- Near half of one longitudinal member in a robot track's bed. It carries a guide rail on top and a rack on its inner side.
- Length 3,760 mm, from the near end (datum), which a welded plate caps, to a butt weld with the far half.
- Below it, cross members are welded on at 190, 1,210, 2,230 and 3,250 mm; their tops lie 150 mm under the bedding face for the rail bars.
- Rail bars, 80 mm wide, centred on the rail line: M8 points 29 mm to either side, at 160, 480 and 800 mm, repeated every 880 mm, and at 3,640 mm.
- Rack bars, on a face 140 mm inboard of the rail line: M8 points 112 mm below the top, in fours at 250 mm pitch, starting at 322.5 mm and every 875 mm.
- A moving plate passes 68 mm outboard of the rail line, its lower edge 47 mm below the top.
- Switch bracket, on the outer face: M5 points 117 mm below the top, at 38 and 58 mm.
- Earth lead, on the outer face: M6 point 97 mm below the top, at 3,610 mm.
- Load: 7 kN between cross members; 6.5 kN along the rack.
- 120 a year.

The rail wants a stiff, level top and the rack an upright inner face, so a rectangular tube serves both. I take S235 hollow section, 200 × 150 × 8 mm, sawn to 3,760 mm. Its outer face lies 60 mm from the rail line, 8 mm clear of the moving plate.

Between cross members 1,020 mm apart, 7 kN sags it by 7,000 × 1,020³ / (48 × 210,000 × 18.5 × 10⁶) = 0.04 mm.

Nobody can reach a nut inside the closed tube. The 8 mm wall takes M8 threads one diameter deep, 26 for the rail bars and 16 for the rack bars. The corner radius of 16 mm leaves the whole 80 mm rail bar on flat metal.

All holes are drilled and tapped after the bed is welded, so they keep their line whatever the weld pulls. Two M5 threads and one M6 sit in the outer face.

CAD program (CadQuery, mm):

```python
"""Right near beam. In the finished solid, Z runs along it from the middle of its length, with the near end at Z = -1880; Y is up and X points inboard.
The beam and what it carries are first placed in the bed's frame: X to the right of the bed's middle, Y along it, with the near end at Y = 40, and Z up from the floor."""

import cadquery as cq

LEFT = (-1, 0, 0)
FAR = (0, 1, 0)


def both(v, middle=0):
    return (middle - v, middle + v)


def row(count, pitch, middle=0):
    return [middle + (k - (count - 1) / 2) * pitch for k in range(count)]


TRACK_MID = 3800
BEAM_L, BEAM_W, BEAM_H, BEAM_WALL, BEAM_X, BEAM_Z = 7520, 200, 150, 8, 250, 162
BEAM_TOP, BEAM_OUT, BEAM_IN = BEAM_Z + BEAM_H, BEAM_X + BEAM_W / 2, BEAM_X - BEAM_W / 2
RAIL_X = 290
RAIL_PITCH = 80
RAIL_SEAT_SCREWS, MIDDLE_RAIL_SEAT_SCREWS = 11, 5
RACK_SCREW_PITCH = 125
RACK_SEAT_SCREWS = 7
RACK_SEAT_Z = 210
EARTH_Y, EARTH_Z = 3650, 215  # earth screw of the bed
SWITCH_Y = 88
SWITCH_Z = 215

HALF_BEAM_L = BEAM_L / 2
BEAM_MIDDLE = (BEAM_X, TRACK_MID - HALF_BEAM_L / 2, BEAM_Z + BEAM_H / 2)

# Seats on the near half of the track
RAIL_SEAT_YS = [TRACK_MID - (MIDDLE_RAIL_SEAT_SCREWS / 2 + (k + 0.5) * RAIL_SEAT_SCREWS) * RAIL_PITCH for k in range(4)]
RACK_SEAT_YS = row(8, RACK_SEAT_SCREWS * RACK_SCREW_PITCH, TRACK_MID)[:4]

RAIL_HOLD_YS = [y for seat in RAIL_SEAT_YS for y in row(3, 4 * RAIL_PITCH, seat)]
RAIL_HOLD_YS.append(row(2, 3 * RAIL_PITCH, TRACK_MID)[0])  # the middle seat reaches over both beams
RACK_HOLD_YS = [y for seat in RACK_SEAT_YS for y in row(4, 2 * RACK_SCREW_PITCH, seat)]

# Hollow section; the corners are twice the wall
core = (
    cq.Workplane(origin=BEAM_MIDDLE)
    .box(BEAM_W - 2 * BEAM_WALL, HALF_BEAM_L, BEAM_H - 2 * BEAM_WALL)
    .edges("|Y").fillet(BEAM_WALL)
)
beam = (
    cq.Workplane(origin=BEAM_MIDDLE)
    .box(BEAM_W, HALF_BEAM_L, BEAM_H)
    .edges("|Y").fillet(2 * BEAM_WALL)
    .cut(core)
)

# M8 for the rail seats, in the top
rail_holes = (
    cq.Workplane("XY", origin=(0, 0, BEAM_TOP))
    .pushPoints([(x, y) for x in both(29, RAIL_X) for y in RAIL_HOLD_YS])
    .circle(8 / 2)
    .extrude(-BEAM_WALL)
)

# M8 for the rack seats, in the inboard side
rack_holes = (
    cq.Workplane("YZ", origin=(BEAM_IN, 0, 0))
    .pushPoints([(y, RACK_SEAT_Z - 10) for y in RACK_HOLD_YS])
    .circle(8 / 2)
    .extrude(BEAM_WALL)
)

# M5 for the switch bracket and M6 for the earth screw, in the outboard side
outside = cq.Workplane("YZ", origin=(BEAM_OUT, 0, 0))
switch_holes = (
    outside
    .pushPoints([(y, SWITCH_Z - 20) for y in both(10, SWITCH_Y)])
    .circle(5 / 2)
    .extrude(-BEAM_WALL)
)
earth_hole = outside.pushPoints([(EARTH_Y, EARTH_Z)]).circle(6 / 2).extrude(-BEAM_WALL)

beam = beam.cut(rail_holes).cut(rack_holes).cut(switch_holes).cut(earth_hole)

# From the bed's frame to the beam's own
place = cq.Location(cq.Plane(origin=BEAM_MIDDLE, xDir=LEFT, normal=FAR))
result = cq.Workplane(obj=beam.val().moved(place.inverse))
```
